The encoder cable of a servo motor ends in a nine-way plug whose rear is open, with thin wires exposed. Design the cover for it.

1. Plug: 14.4 mm square, with a rim 15.4 mm square and 1.2 mm long at its rear end. A latch on one side starts 6.5 mm from that end and must stay free.
2. Cable: 5.5 mm round, entering in line with the plug. A metal ring, 6 mm across and 2 mm long, is crimped on its jacket inside the cover. A pull on the cable must end at this ring and not at the contacts.
3. The wires fan out to three rows at 4.14 mm pitch.
4. It goes on by hand and stays on when handled. Watertightness is not needed.
5. 60,000 a year.

The cover has to stretch over the plug's rim and then hold it, so it is moulded in TPE, which also strips off the core that forms the undercut.

The mouth laps the plug by 3 mm and stops well short of the latch. It is 14.0 mm square inside, so it grips the 14.4 mm body, and a pocket 15.0 mm square and 1.2 mm long snaps round the rim.

At the other end a neck 8 mm long holds the cable in a 5.0 mm bore. Most of the neck lies inside, where its end face stops the crimped ring, so that a pull goes through the boot to the plug's rim. A ring 6 mm across is too small for this: it stands only 0.25 mm proud of the jacket and bears on 4.5 mm² of soft TPE. A tug of 30 N puts 6.6 MPa on it and draws the ring into the neck, and the contacts take the pull. So the cable's designer is asked for a ring 7.5 mm across at this end, which gives it 20 mm² and 1.5 MPa; the neck's end face, 7.8 mm across, and the room round it suit that ring. At a modulus of about 5 MPa the TPE still gives by 30% under it, which is 2 mm over the 6.5 mm of neck inside, so the same designer is asked to leave the wires 3 mm of slack between ring and plug. From the end wall to the plug the room widens from 10.8 to 12.4 mm square for the wires. The outside grows from 15 x 14 mm to 20 x 18 mm over a length of 19 mm, with a fine seam along the top.

The model, in FreeCAD:

```python
"""Plug boot. Hood over the encoder plug's cores; the lead enters at z = 0, and a ring crimped on its jacket bears on the neck. The plug's rear end lies at z = 16."""

import math

import FreeCAD as App
import Part
from FreeCAD import Vector

ENC_LEAD_D = 5.5
LEAD_GRIP = 0.5  # the boot's bore is this much under the lead
ENC_PLUG = (14.4, 14.5, 9.2, 4.14)  # Mini-Universal MATE-N-LOK, nine ways: body across, body long, silos long, pitch
PLUG_RIM = (0.5, 1.2)  # of the encoder plug, which the boot snaps over: high, long
BOOT_L, BOOT_LAP, BOOT_WALL, BOOT_STRETCH = 19, 3, 1.8, 0.4
BOOT_NECK, BOOT_BLEND = 6.5, 1.5  # it grips the lead this far inside its tail, and outside it
BOOT_SEAM = 0.3
BOOT_MOUTH, BOOT_TAIL = (20, 18), (15, 14)


def rounded_rectangle(length, width, r, z, seam=0):
    """Centred wire at height z, with a V notch of depth seam in its +y side."""
    x, y = length / 2, width / 2
    k = r * (1 - math.sqrt(0.5))
    top = [Vector(x - r, y, z), Vector(r - x, y, z)]
    if seam:
        top[1:1] = [Vector(seam, y, z), Vector(0, y - seam, z), Vector(-seam, y, z)]
    edges = [Part.LineSegment(a, b) for a, b in zip(top, top[1:])]
    edges += [
        Part.Arc(Vector(r - x, y, z), Vector(k - x, y - k, z), Vector(-x, y - r, z)),
        Part.LineSegment(Vector(-x, y - r, z), Vector(-x, r - y, z)),
        Part.Arc(Vector(-x, r - y, z), Vector(k - x, k - y, z), Vector(r - x, -y, z)),
        Part.LineSegment(Vector(r - x, -y, z), Vector(x - r, -y, z)),
        Part.Arc(Vector(x - r, -y, z), Vector(x - k, k - y, z), Vector(x, r - y, z)),
        Part.LineSegment(Vector(x, r - y, z), Vector(x, y - r, z)),
        Part.Arc(Vector(x, y - r, z), Vector(x - k, y - k, z), Vector(x - r, y, z)),
    ]
    return Part.Wire([e.toShape() for e in edges])


def square_box(size, height, z):
    """Box centred on the z axis, standing on height z."""
    return Part.makeBox(size, size, height, Vector(-size / 2, -size / 2, z))


inside, bore = ENC_PLUG[0] - BOOT_STRETCH, (ENC_LEAD_D - LEAD_GRIP) / 2
sections = ((0, BOOT_TAIL), (BOOT_L * 0.4, (BOOT_TAIL[0] + 0.8, BOOT_TAIL[1] + 0.8)), (BOOT_L * 0.7, (BOOT_MOUTH[0] - 0.3, BOOT_MOUTH[1] - 0.3)), (BOOT_L, BOOT_MOUTH))

# the seam along its top
boot = Part.makeLoft([rounded_rectangle(*size, 1.2, z, BOOT_SEAM) for z, size in sections], True, True)
boot = boot.fuse(Part.makeCone(bore + 1, bore + 1 + BOOT_BLEND, BOOT_BLEND, Vector(0, 0, -BOOT_BLEND)))

cavity = ((BOOT_WALL, BOOT_TAIL[1] - 2 * BOOT_WALL + 0.4), (BOOT_L - BOOT_LAP, inside - 1.6))
boot = boot.cut(Part.makeLoft([rounded_rectangle(size, size, 0.5, z) for z, size in cavity], True, True))
boot = boot.cut(square_box(inside, BOOT_LAP, BOOT_L - BOOT_LAP))
boot = boot.cut(square_box(inside + 2 * PLUG_RIM[0], PLUG_RIM[1], BOOT_L - BOOT_LAP))

boot = boot.fuse(Part.makeCone(bore + 1.6, bore + 1.4, BOOT_NECK))  # its end face stops a ring 7.5 across
boot = boot.cut(Part.makeCylinder(bore, 2 * BOOT_NECK, Vector(0, 0, -BOOT_NECK)))

result = boot.removeSplitter()
Part.show(result)
```
